This arm drives one of the two swinging sets that stride a robot's legs, rocking through 30 degrees about a 4 mm shaft on a brass hub with a 6 mm tenon. From the shaft's axis (x right, y up) and the arm's rear face, a drive link's 3.4 mm spigot sits at (20.5, 0), and a push rod's 3.4 mm pin at (0, -50); a bridge to the set's other two arms, 14 mm wide, runs rearward, centred 17 mm out along a line 42 degrees above x, with its underside 1.5 mm above that line and 2.1 mm holes at 4.7 and 10.2 mm behind the arm. When a foot is held in mid-stride, the rod pulls with 15 N and the drive link with 37 N, or the same 0.75 N m passes into the bridge; 20,000 a year.

All the interfaces but the bridge lie in one plane, so the arm is a flat blank of 1.2 mm 5052-H32 with one folded tab, made in a progressive die.

The hanging part tapers from 8 mm radius at the hub to 4 mm at the rod, as the bending moment does. The hub's hole is 6.05 mm, for staking; both pin holes are 3.5 mm, for 0.1 mm of running clearance.

A horn rises at 42 degrees, and its tab folds rearward under the bridge. The tab is 12 mm wide along the horn and takes the two rivets. The torque arrives there as a twist of the bridge, which bears on one edge of the tab and pulls at the rivets, 6 mm away, with 750 / 6 = 125 N. So the first rivet is kept close to the fold: even if it takes all the pull, 3.5 mm from the end of the bend, the tab is bent by 125 x 3.5 = 440 N mm, which is 150 MPa in its 12 x 1.2 mm section, and 5052-H32 yields at about 190 MPa.

The drive link's lug stands out to the right, 8.4 mm wide. The corner between lug and horn is filled with sheet, because the torque for the other two legs goes straight from one to the other.

The part in CadQuery (millimetres):

```python
"""High lug arm."""

import math
import cadquery as cq

T = 1.2  # plates and links
FIT = 0.05
EYE_R = 4
PIN_HOLE = 3.5
RIVET_HOLE = 2.1
HUB_TENON_D = 6
HUB_HOLE = HUB_TENON_D + FIT
SWING_ARM = 50
SWING_HUB_R = 8
HIGH_LUG = (20.5, 0)
HORN_ANGLE, HORN_L, HORN_TOP, TAB_FROM, TAB_L, TAB_RIVETS = 48, 23, 1.5, 11, 13.5, (4.7, 10.2)


def polar(centre, radius, angle):
    return centre[0] + radius * math.cos(math.radians(angle)), centre[1] + radius * math.sin(math.radians(angle))


lug = HIGH_LUG
top, along = HORN_TOP - 2 * T, 90 - HORN_ANGLE
horn_dir = (*polar((0, 0), 1, along), 0)

# swing arm, tapering from the hub to the eye
lean = math.degrees(math.asin((SWING_HUB_R - EYE_R) / SWING_ARM))
eye = (0, -SWING_ARM)
arm = (
    cq.Workplane("XY")
    .moveTo(*polar(eye, EYE_R, -lean))
    .lineTo(*polar((0, 0), SWING_HUB_R, -lean))
    .threePointArc((0, SWING_HUB_R), polar((0, 0), SWING_HUB_R, 180 + lean))
    .lineTo(*polar(eye, EYE_R, 180 + lean))
    .threePointArc((0, -SWING_ARM - EYE_R), polar(eye, EYE_R, -lean))
    .close()
    .extrude(T)
)

# horn
horn_plate = (
    cq.Workplane(cq.Plane((0, 0, 0), horn_dir, (0, 0, 1)))
    .moveTo(0, top)
    .lineTo(0, -SWING_HUB_R)
    .lineTo(HORN_L - 5.5, -SWING_HUB_R)
    .tangentArcPoint((HORN_L, -SWING_HUB_R + 5.5), relative=False)
    .lineTo(HORN_L, top)
    .close()
    .extrude(T)
)

# lug and the web between lug and horn
lug_d = 2 * EYE_R + 0.4
lug_plate = cq.Workplane("XY").center(lug[0] / 2, lug[1]).slot2D(lug[0] + lug_d, lug_d).extrude(T)
web = (
    cq.Workplane("XY")
    .polyline([(10, 0), (lug[0] - 1.8, 0), (lug[0] - 1.8, 9), (12, 6)])
    .close()
    .extrude(T)
)

arm = arm.union(horn_plate).union(lug_plate).union(web)
arm = arm.edges("|Z").edges(cq.selectors.NearestToPointSelector((7.8, -4, T / 2))).fillet(7)

# hub and pin holes
arm = arm.cut(cq.Workplane("XY").circle(HUB_HOLE / 2).extrude(T))
arm = arm.cut(cq.Workplane("XY").pushPoints([eye, lug]).circle(PIN_HOLE / 2).extrude(T))

# tab, folded down from the horn
tab = (
    cq.Workplane(cq.Plane((*polar((0, 0), TAB_FROM, along), 0), (0, 0, -1), horn_dir))
    .moveTo(-T, top - 0.5)
    .lineTo(-T, top)
    .tangentArcPoint((T, HORN_TOP), relative=False)
    .lineTo(TAB_L - T, HORN_TOP)
    .lineTo(TAB_L - T, HORN_TOP - T)
    .lineTo(T, HORN_TOP - T)
    .tangentArcPoint((0, top), relative=False)
    .lineTo(0, top - 0.5)
    .close()
    .extrude(HORN_L - TAB_FROM)
)

# x runs out along the horn, z is square to the bridge that lies on it
horn = cq.Plane((0, 0, 0), horn_dir, (*polar((0, 0), 1, along + 90), 0))
rivets = (
    cq.Workplane(horn)
    .pushPoints([((TAB_FROM + HORN_L) / 2, y) for y in TAB_RIVETS])
    .circle(RIVET_HOLE / 2)
    .extrude(3)
)

result = arm.union(tab).cut(rivets)
```
